We're making a ball-shaped robot head in two halves, 1,500 a year; this is the face. The datum is the ball's centre.

- The rear half meets it on the upright plane through the centre, outer radius 78, with a recess of radius 76.8, 2.2 deep. Screws come from behind: two at 22 out, 47 up, seated 28 ahead; two at 49 out, 37 down, seated 22 ahead.
- A steel cradle carries the head, 44 ahead, on four screws: 20 out, 14 and 26 down.
- Oval eye lenses, 28 x 37, sit 28.5 out and 14 up, with flanges seated 55 ahead. Their lamp board is 53.5 ahead, on screws 6 and 22 up.
- A black crown covers everything over 59 up, on a plane that falls 4 degrees forward, and dips 3 lower in a point over each eye, 29 out. The upper two of the rear half's screws also hold its tabs, 1.9 thick, against the face.
- The seam traps an ear stud on each side, 75 out and 20 up; its shank is 3 from front to back and 8 tall.
- The head nods 25 degrees up and 8 down about a fixed 23.5 mm neck, in a socket of radius 79.5.

Expect children to push the face with 17 N.

A face that children look at from close by should show no screws, so every boss grows from the inside and all screws come from behind. It is white ABS, 2.5 mm thick, drawn forward. The ball keeps a radius of 78, which leaves 1.5 mm in the socket.

The cradle's four posts carry the head and take the push. They are 24 to 27 mm long, so a thin rib joins each upper one to the one below. The lenses drop into oval sockets with thickened rims and are trapped there by the lamp board, which needs just two screws.

A lip 2 mm long stands past the seam and enters the rear half's recess, so the two halves can't slide on each other. Underneath, a slot clears the neck: nodding 8 degrees down brings its edge to 78 x sin 8 + 11.75 = 23 mm ahead, and the slot runs to 29. Shallow dishes round the eyes and fine lines for cheeks and chin give the face its look.

The model, in CadQuery:

```python
"""Head front."""

import math
import cadquery as cq

X, Y, Z = cq.Vector(1, 0, 0), cq.Vector(0, 1, 0), cq.Vector(0, 0, 1)
SIDES = (1, -1)  # left, right
WALL = 2.5
RIB_DRAFT = 0.6
WINDOW_LEAN = 3.2  # of the edges along which core and cavity slide onto each other
LENS_LEAD_IN = 0.7  # behind each lens' opening; it clears the corner at the lens' flange
GROOVE_W, GROOVE_DEPTH = 0.8, 0.5
BOSS_D = 6.0
PILOT_D = 2.3
LIP = 2
PINHOLE_D = 1.6
HEAD_R = 78
EYE_X, EYE_Z, EYE_HALF = 28.5, 14, (14, 18.5)
EYE_DISH, EYE_DISH_R = 2.3, 250  # the surround of each eye: how far its middle lies under the ball, and its upright radius
CROWN_Z = 59
CROWN_TILT = 4
CROWN_PEAK = [(12, 1), (29, -3), (37, 1)]  # x, and height over the rim, of the point over each eye
EAR_RISE = 15
FACE_HALF, JAW_Z, CHIN_Z, TEMPLE_PINHOLE = 54.5, -27, -56, (49, 38)
NECK_SLOT = (13.5, -29, 48)  # half width at its ends, front and back of the slot under the head
CRADLE_Y = -44
CRADLE_Z = -20
CRADLE_HOLES = (40, 12)
HEAD_SCREWS = [(hand * x, z, meet) for x, z, meet in ((22, 47, -28), (49, -37, -22)) for hand in SIDES]
EYE_SEAT_Y = -55
EYE_FLANGE = 1.5
EYE_SCREW = 8


def tan(degrees):
    return math.tan(math.radians(degrees))


def peg(at, way, d, length, draft=0.0):
    """A round post or hole, d across where it starts, that widens along its way by the draft."""
    if not draft:
        return cq.Solid.makeCylinder(d / 2, length, at, way)
    return cq.Solid.makeCone(d / 2, d / 2 + length * tan(draft), length, at, way)


CROWN_RIM = cq.Plane(origin=(0, 0, CROWN_Z), xDir=(1, 0, 0), normal=(0, -tan(CROWN_TILT), 1))


def ball(radius):
    """A ball whose poles lie at the neck and under the crown, and whose seam lies at the back."""
    return cq.Workplane(cq.Plane(origin=(0, 0, 0), xDir=(0.3, 1, 0), normal=(0, -0.09, 1))).sphere(radius)


def head_form(inset):
    """The ball of the head with its nose."""
    tip, bridge = cq.Vector(0, -69.5, -17), cq.Vector(0, -70, 16)
    length, r = (bridge - tip).Length, 9.5 - inset
    start, middle = math.radians(83), math.radians(131.5)
    nose = (
        cq.Workplane(cq.Plane(origin=tip, xDir=bridge - tip, normal=(-1, 0, 0)))
        .moveTo(-r, 0)
        .lineTo(length, 0)
        .lineTo(length, 5.5 - inset)
        .lineTo(r * math.cos(start), r * math.sin(start))
        .threePointArc((r * math.cos(middle), r * math.sin(middle)), (-r, 0))
        .close()
        .revolve(360, (0, 0, 0), (1, 0, 0))
    )
    return ball(HEAD_R - inset).union(nose)


def pilot(at):
    """The cored hole of a boss, down to the wall, but 11 diameters long at most."""
    depth = math.sqrt((HEAD_R - WALL) ** 2 - at.x**2 - at.z**2) + at.y
    return peg(at + Y, -Y, PILOT_D + 0.1, min(depth + 0.5, 11 * PILOT_D), -RIB_DRAFT)


def corners(size, centre=(0, 0)):
    return [(centre[0] + i * size[0] / 2, centre[1] + j * size[1] / 2) for i in SIDES for j in SIDES]


HEAD_JOINTS = [cq.Vector(x, meet, z) for x, z, meet in HEAD_SCREWS]
CRADLE_POSTS = [cq.Vector(x, CRADLE_Y, z) for x, z in corners(CRADLE_HOLES, (0, CRADLE_Z))]
EYE_POSTS = [cq.Vector(0, EYE_SEAT_Y + EYE_FLANGE, EYE_Z + end * EYE_SCREW) for end in SIDES]


def neck_slot():
    """The slot in which the neck stands, whose ends stop a forced nod."""
    half, front, back = NECK_SLOT
    seam = half + back * tan(WINDOW_LEAN)
    outline = [(-seam, 0), (-half, front), (half, front), (seam, 0), (half, back), (-half, back)]
    return cq.Workplane("XY", origin=(0, 0, -HEAD_R - 4)).polyline(outline).close().extrude(28)


def ear_notch(hand):
    way = cq.Vector(hand, 0, tan(EAR_RISE)).normalized()
    plane = cq.Plane(origin=way * (HEAD_R + 1) + Y * 2, xDir=Y, normal=-way)
    return cq.Workplane(plane).rect(7.2, 8.2).extrude(5)


def oval(a, b, centre):
    """An upright ellipse in an upper and a lower half."""
    halves = [
        cq.Edge.makeEllipse(a, b, pnt=centre, dir=-Y, xdir=X, angle1=turn, angle2=turn + 180)
        for turn in (0, 180)
    ]
    return cq.Wire.assembleEdges(halves)


def eye_prism(hand, more, start=EYE_SEAT_Y, draft=-1.0, length=26):
    """An eye's oval, running forward from its seat, in an upper and a lower face."""
    ovals = [
        oval(*(half + more + run * tan(draft) for half in EYE_HALF), cq.Vector(hand * EYE_X, start - run, EYE_Z))
        for run in (0, length)
    ]
    return cq.Solid.makeLoft(ovals, True)


def eye_surround(hand):
    """The shallow dish out of which the eye bulges."""
    way = cq.Vector(hand * EYE_X, -math.sqrt(HEAD_R**2 - EYE_X**2 - EYE_Z**2), EYE_Z).normalized()
    floor, across = way * (HEAD_R - EYE_DISH), way.cross(Z).normalized()
    return peg(floor - way * 3, way, 48, 10).cut(peg(floor - way * EYE_DISH_R - across * 30, across, 2 * EYE_DISH_R, 60))


def face_lines():
    """A seam down each cheek, and the line of the chin between them."""
    drop = JAW_Z - CHIN_Z
    radius = (FACE_HALF**2 + drop**2) / (2 * drop)
    middle = CHIN_Z + radius
    inner, outer = radius - GROOVE_W / 2, radius + GROOVE_W / 2
    (x0, z0), (x1, z1) = [(FACE_HALF * r / radius, middle + (JAW_Z - middle) * r / radius) for r in (inner, outer)]
    chin = (
        cq.Workplane("XZ", origin=(0, -20, 0))
        .moveTo(-x0, z0)
        .threePointArc((0, middle - inner), (x0, z0))
        .lineTo(x1, z1)
        .threePointArc((0, middle - outer), (-x1, z1))
        .close()
        .extrude(70)
    )
    cheeks = cq.Workplane("XY").rarray(2 * FACE_HALF, 1, 2, 1).box(GROOVE_W, 400, 400)
    return cheeks.union(chin).cut(ball(HEAD_R - GROOVE_DEPTH))


def crown_peak(hand):
    """The point in which the crown reaches down into the forehead over an eye."""
    brow = cq.Plane(origin=CROWN_RIM.origin - CROWN_RIM.yDir * 32, xDir=X, normal=-CROWN_RIM.yDir)
    return cq.Workplane(brow).polyline([(hand * x, rise) for x, rise in CROWN_PEAK]).close().extrude(30)


posts = HEAD_JOINTS + CRADLE_POSTS + EYE_POSTS

# the room inside, and all behind the seam, less the bosses, ribs and eye sockets
air = head_form(WALL).union(cq.Workplane("XZ").rect(400, 400).extrude(-200))
for at in posts:
    air = air.cut(peg(at, -Y, BOSS_D, 100, RIB_DRAFT))
for hand in SIDES:
    air = air.cut(eye_prism(hand, 1.7, draft=1))
rib_depth, rib_w, rib_h = 40, 0.9, CRADLE_HOLES[1]
grow = rib_depth * tan(RIB_DRAFT)
ribs = (
    cq.Workplane("XY", origin=(0, CRADLE_Y - 1 - rib_depth / 2, CRADLE_Z))
    .rarray(CRADLE_HOLES[0], 1, 2, 1)
    .wedge(rib_w + 2 * grow, rib_depth, rib_h + 2 * grow, grow, grow, grow + rib_w, grow + rib_h)
)
air = air.cut(ribs)

lip = cq.Workplane("XZ").circle(HEAD_R - WALL / 2 - 0.1).circle(HEAD_R - WALL + 0.1).extrude(-LIP)
crown = cq.Workplane(CROWN_RIM).rect(400, 400).extrude(100)
front = head_form(0).cut(air).union(lip).cut(crown)

for at in posts:
    front = front.cut(pilot(at))
for hand in SIDES:
    front = front.cut(eye_prism(hand, 0.35, EYE_SEAT_Y + 1, -RIB_DRAFT))
front = front.cut(neck_slot())
for hand in SIDES:
    front = front.cut(ear_notch(hand))
front = front.cut(peg(cq.Vector(TEMPLE_PINHOLE[0], -35, TEMPLE_PINHOLE[1]), -Y, PINHOLE_D, 20))
for hand in SIDES:
    front = front.cut(eye_prism(hand, 0.55 + LENS_LEAD_IN, EYE_SEAT_Y + 0.2, -45, 2 * LENS_LEAD_IN))
front = front.cut(face_lines())
for hand in SIDES:
    front = front.cut(crown_peak(hand)).cut(eye_surround(hand))

result = front
```
